- Holds the plain bush on which a tall guard door turns. One sits inside each end of a folded sheet door; two doors per machine, 100 blocks a year.
- Datum: the pivot axis, and the inner face of the door's end flange.
- The end flange is 1.9 thick, with a 12.5 hole on the axis and an inside bend radius of 4.
- The door's skin is 14.1 from the axis, the flange along the hinge edge 16.1 at a right angle to it. Toward the door's middle there is free space.
- Bush: 10 inside, 12 outside, 17 long under its collar. It enters from outside through the end flange.
- Load, with a person hanging on the handle: 1,000 N along the axis at the lower pivot, 270 N sideways at each.

A 1.9 mm flange can't hold a bush, so the block gives it length: of the bush's 17 mm, 15.1 sit in the block. I saw it from 20 mm square S235 bar, 40 mm long, which leaves only the bore to machine.

The 20 mm section is settled by the fold. With 10 mm from axis to face, the block stands 4.1 mm off the skin, just past the 4 mm inside radius, so it lies flat on the end flange. Toward the hinge edge it reaches 12 mm and again leaves 4.1. The other way it runs 28 mm, which lengthens the weld on thin sheet.

The bore is reamed to 12 H7, with a small lead-in on the side where the bush enters. Bought bushes are made a few hundredths over 12 mm outside, so they press in tight; the program draws this as a bore of 11.98 mm, 0.02 under the bush's nominal size. Sideways pressure in the bush is low: 270 N on 10 × 17 mm is 1.6 MPa. The block is mild steel because it has to weld to the door, with which it is also coated.

The part in CadQuery (millimetres):

```python
"""Pivot block. z is the pivot axis, with z = 0 at the block's mid-height; the face at z = -10 lies on the door's end flange, and +x points to the door's middle."""

import cadquery as cq

TIGHT = 0.02
LEAD_IN = 0.5
BUSH_D = 12

part = cq.Workplane("XY").box(40, 20, 20).translate((8, 0, 0))

# A bore for a pilot or a bearing, H7, with its lead-in.
part = (
    part.faces("<Z")
    .workplane(origin=(0, 0, 0))
    .hole(BUSH_D - TIGHT)
    .faces("<Z")
    .edges("%CIRCLE")
    .chamfer(LEAD_IN)
)

result = part
```
